Design the operating panel on the front of a warehouse vehicle. It lies on a flat steel skirt that is cut open behind the controls. x runs from the vehicle's middle, z is height above the rail.
- Touch screen: glass 228.4 × 118.4 centred at (0, 122), front face 5 in front of the skirt
- Seven M12 push buttons with 17 mm heads: x = −150 and −131 at z = 144, 125 and 106, and one at (−131, 84)
- Four USB ports, each 13 × 5.5, centred on (−140.5, 174), 19 apart across and 11 apart in height
- Two Wi-Fi aerials on M6 studs at (141, 52) and (158, 52). Their rods reach 137 above the studs, axes 4.5 off the panel, and need 10 mm from any metal.
- M3 screws from behind at (±100, 52), (±100, 192), (−140.5, 160) and (−145, 52); none may show in front
- Free area: x ±280, z 30 to 205
- 200 a year

The aerials settle the material. On a metal panel their axes would lie 4.5 mm off metal. On an 8 mm plastic one they lie 12.5 mm off the skirt. Black acetal sheet machines cleanly and needs no paint.

At 200 a year a mould isn't worth its cost, so the outline, 339 × 161, is laser-cut together with the screen opening and the button and aerial holes. The rest is milled. From the front, a 3 mm bevel runs round the screen and leads down to the glass, which stands 3 mm below the panel's face. From the back come the port openings, 14 × 6.5, half a millimetre clear all round.

Six blind holes of 4 mm take brass M3 inserts, set hot from behind. They are 5.5 mm deep and leave 2.5 mm of plastic in front, so no screw shows.

The model, in CadQuery:

```python
"""Panel, drawn lying face up: y is the height above the rail, and z = 0 is the skirt's front face."""

import cadquery as cq

PANEL_LEFT, PANEL_RIGHT, PANEL_LOW, PANEL_HIGH, PANEL_T = -163, 176, 38, 199, 8
SCREEN_W, SCREEN_H, SCREEN_Z, SCREEN_R, SCREEN_BEVEL = 229, 119, 122, 2, 3
BUTTON_PITCH = 19
BUTTON_X = -150
BUTTON_Z = 144
BUTTON_THREAD = 12
GREEN_BUTTONS = [(BUTTON_X + a * BUTTON_PITCH, BUTTON_Z - b * BUTTON_PITCH) for a, b in ((0, 0), (0, 1), (0, 2), (1, 2))]
AMBER_BUTTONS = [(BUTTON_X + BUTTON_PITCH, BUTTON_Z - b * BUTTON_PITCH) for b in (0, 1)]
HALT_BUTTON = (BUTTON_X + BUTTON_PITCH, 84)
BUTTONS = [*GREEN_BUTTONS, *AMBER_BUTTONS, HALT_BUTTON]
KEYS_X = BUTTON_X + BUTTON_PITCH / 2
USB_Z, USB_W, USB_H, USB_ROWS, USB_SCREW = 174, 13, 5.5, 11, -14
AERIAL_XS = (141, 158)
AERIAL_Z = 52
SCREEN_SCREWS = [(a * 100, SCREEN_Z + b * 70) for a in (-1, 1) for b in (-1, 1)]
PANEL_SCREW = (-145, 52)
PANEL_INSERTS, INSERT_D, INSERT_L = [*SCREEN_SCREWS, (KEYS_X, USB_Z + USB_SCREW), PANEL_SCREW], 4, 4  # brass, M3, set hot from the back
CLEARANCE = {3: 3.4, 4: 4.5, 5: 5.5, 6: 6.6, 8: 9, 10: 11}


def screen_opening():
    return (
        cq.Workplane("XY", origin=(0, SCREEN_Z, 0))
        .rect(SCREEN_W, SCREEN_H)
        .extrude(PANEL_T)
        .edges("|Z")
        .fillet(SCREEN_R)
    )


def port_openings():
    return (
        cq.Workplane("XY", origin=(KEYS_X, USB_Z, 0))
        .rarray(BUTTON_PITCH, USB_ROWS, 2, 2)
        .rect(USB_W + 1, USB_H + 1)
        .extrude(PANEL_T)
        .edges("|Z")
        .fillet(1.8)  # round corners
    )


def round_holes(points, d, depth):
    return cq.Workplane("XY").pushPoints(points).circle(d / 2).extrude(depth)


screen_rim = cq.selectors.BoxSelector(
    (-SCREEN_W / 2 - 1, SCREEN_Z - SCREEN_H / 2 - 1, PANEL_T - 1),
    (SCREEN_W / 2 + 1, SCREEN_Z + SCREEN_H / 2 + 1, PANEL_T + 1),
)

panel = (
    cq.Workplane("XY", origin=(PANEL_LEFT, PANEL_LOW, 0))
    .rect(PANEL_RIGHT - PANEL_LEFT, PANEL_HIGH - PANEL_LOW, centered=False)
    .extrude(PANEL_T)
    .edges("|Z")
    .fillet(1)
    .cut(screen_opening())
    .edges(screen_rim)
    .chamfer(SCREEN_BEVEL)
    .cut(round_holes(BUTTONS, BUTTON_THREAD + 0.3, PANEL_T))
    .cut(round_holes([(x, AERIAL_Z) for x in AERIAL_XS], CLEARANCE[6], PANEL_T))
    .cut(port_openings())
    .cut(round_holes(PANEL_INSERTS, INSERT_D, INSERT_L + 1.5))
)

result = panel
```
